- Carries a servo motor's power receptacle on the side of its frame and houses the leads behind it.
- Datum: its underside and centre, on a 1 mm gasket. Screwed down, this gasket and the receptacle's are 0.8 mm thick. The frame's flat is 56 mm wide, and at least 22 mm long on either side of centre.
- Frame: four M3 threads, 44 mm across by 26 mm along. A window and screw holes lie within 15 mm of centre each way, in a square whose corners are rounded to 12 mm, and must open inside the seal. An earth screw stands 4.3 mm up.
- Receptacle: four M3 × 12 screws, 27 mm square; 4.2 mm of plate and washer, and a 1 mm gasket, lie under the heads. Its body reaches 7 mm in at 24 mm diameter, its solder tails 11 mm.
- Its plate may sit up to 30 mm above the datum.
- Four 1.6 mm leads need looped slack inside, so that this part can be held aside while they are connected.
- Coolant, IP67. Cable pulls by hand.
- 12,000 a year.

This is a small hollow tower on a foot, and 12,000 a year pays for a die. I cast it in A380 and face both ends flat for the gaskets.

The foot is 55 × 36 mm and 3 mm thick. The tower is 34.2 mm square, which leaves room beside it for the heads of the foot's screws.

Height is set by what is stacked inside. At 19.5 mm the solder tails end 9.3 mm above the underside, 5 mm clear of the earth screw, and the leads loop in that space and round the tails.

The chamber opens 30 mm wide at the bottom, just enough to take in the window and the screw holes. It narrows upward by 2° so that the core draws out. Its corners have a 12 mm radius, because the receptacle's threads need the metal there: about 1.7 mm remains beside them. These holes are 9 mm deep and blind, so water can't follow the screws in.

The part in FreeCAD (millimetres):

```python
"""Receptacle pad."""

import math
import FreeCAD as App
import Part
from FreeCAD import Vector

FLANGE = 90
DRAFT = 1.5
ROOT_R = 0.6
STOCK, PARTING_STOCK = 0.5, 0.8  # machining stock; the gate is turned off with that of the parting face
CLEAR = {3: 3.4, 4: 4.5}
PAD_W = 55
PAD_L = 36
PAD_T = 3
PAD_R = 3
PAD_SCREWS = (44, 26)
TOWER_W, TOWER_H = 34.2, 19.5
CHAMBER_W, CHAMBER_R = 30, 12
POWER_THREAD_L = 9
POWER_SCREWS = 27


def lean(height, angle=DRAFT):
    """What a drafted wall leans in over its height."""
    return height * math.tan(math.radians(angle))


def corners(width, length):
    return [(sx * width / 2, sy * length / 2) for sx, sy in ((1, 1), (-1, 1), (-1, -1), (1, -1))]


def rounded_rectangle(width, length, radius, z):
    arcs = [
        Part.makeCircle(radius, Vector(x, y, z), Vector(0, 0, 1), 90 * i, 90 * (i + 1))
        for i, (x, y) in enumerate(corners(width - 2 * radius, length - 2 * radius))
    ]
    edges = []
    for arc, following in zip(arcs, arcs[1:] + arcs[:1]):
        edges += [arc, Part.makeLine(arc.Vertexes[-1].Point, following.Vertexes[0].Point)]
    return Part.Wire(edges)


def drafted_block(width, length, radius, z, height, angle=DRAFT):
    less = lean(height, angle)
    bottom = rounded_rectangle(width, length, radius, z)
    top = rounded_rectangle(width - 2 * less, length - 2 * less, radius - less, z + height)
    return Part.makeLoft([bottom, top], True, True)


def chamber_outline(z):
    """It has its size at the pad's underside, and narrows with the core's draft."""
    less = lean(z, 2)
    return rounded_rectangle(CHAMBER_W - 2 * less, CHAMBER_W - 2 * less, CHAMBER_R - less, z)


def receptacle_pad_casting():
    casting = drafted_block(PAD_W, PAD_L, PAD_R, -PARTING_STOCK, PARTING_STOCK + PAD_T)
    tower = drafted_block(TOWER_W, TOWER_W, PAD_R, PAD_T, TOWER_H - PAD_T + STOCK, 1)
    casting = casting.fuse(tower).removeSplitter()
    root = [
        e for e in casting.Edges
        if all(abs(v.Z - PAD_T) < 0.001 for v in e.Vertexes)
        and abs(e.CenterOfMass.x) < TOWER_W / 2 + 0.01
        and abs(e.CenterOfMass.y) < TOWER_W / 2 + 0.01
    ]
    casting = casting.makeFillet(ROOT_R, root)
    chamber = Part.makeLoft([chamber_outline(z) for z in (-2 * PARTING_STOCK, TOWER_H + 2 * STOCK)], True, True)
    return casting.cut(chamber)


pad = receptacle_pad_casting()
pad = pad.common(Part.makeBox(FLANGE, FLANGE, TOWER_H, Vector(-FLANGE / 2, -FLANGE / 2, 0)))
holes = [Part.makeCylinder(CLEAR[3] / 2, TOWER_H + 2, Vector(x, y, -1)) for x, y in corners(*PAD_SCREWS)]
holes += [
    Part.makeCylinder(3 / 2, POWER_THREAD_L + 1, Vector(x, y, TOWER_H - POWER_THREAD_L))
    for x, y in corners(POWER_SCREWS, POWER_SCREWS)
]
for hole in holes:
    pad = pad.cut(hole)

result = pad
Part.show(result)
```
